Above and below the door of a light-tight cabinet, a cross-member has to join the side stiles and give the door's foam an edge to seal on; with two per cabinet, 1,000 are needed a year. Taking the stiles' front face and the cabinet's foot as datums, the stiles end 160 mm either side of the middle, the door opening runs from 28 to 403 mm up, a header lies on top at 431 mm, and the lid of a light table passes 2.5 mm behind the stiles' face at the foot. The foam's free face is 9.5 mm in front of that face, must be squeezed by 1.6 mm, and pushes back with an estimated 13 N along each member.

Both places ask for 28 mm of height, with the sealing edge on the side of the opening. One angle therefore serves twice, turned upside down at the top.

It is 1.5 mm steel, laser cut and bent once. The upright leg is 28 mm high and flush with the stiles, which leaves 1 mm to the light table's lid. The other leg runs 11.1 mm forward: 9.5 mm to reach the foam and 1.6 mm into it.

At 320 mm long, the rail fills the space between the stiles and is TIG welded to them. The seams are ground flush, because a step there would lift the foam and let light in at the corner.

The foam pushes on the edge of the forward leg, its stiff direction. Taken as a beam on that leg alone, 13 x 320/8 = 520 N mm on a section of 1.5 x 11.1²/6 = 31 mm³ gives 17 MPa, so the edge stays straight.

CAD program (CadQuery, mm):

```python
"""Rail."""

import cadquery as cq

T = 1.5
D = 283
FRONT = -D / 2
OPENING_W, RAIL_H = 314, 28
DOOR_D = 16
DOOR_GAP = 1
DOOR_Y = FRONT - DOOR_GAP - DOOR_D
SEAL_T = 6
DOOR_SQUEEZE = 1.6
LIP = FRONT - DOOR_Y - T - SEAL_T + DOOR_SQUEEZE
corners = [(T, 0), (T, RAIL_H), (-LIP, RAIL_H)]
width = OPENING_W + 4 * T

back = [(0, 0), (0, RAIL_H - T), (-LIP, RAIL_H - T)]
strip = (
    cq.Workplane("YZ")
    .polyline(corners + back[::-1])
    .close()
    .extrude(width / 2, both=True)
    .edges("|X")
    .edges(cq.selectors.NearestToPointSelector((0, T, RAIL_H)))
    .fillet(2 * T)
    .edges("|X")
    .edges(cq.selectors.NearestToPointSelector((0, 0, RAIL_H - T)))
    .fillet(T)
)

result = strip
```
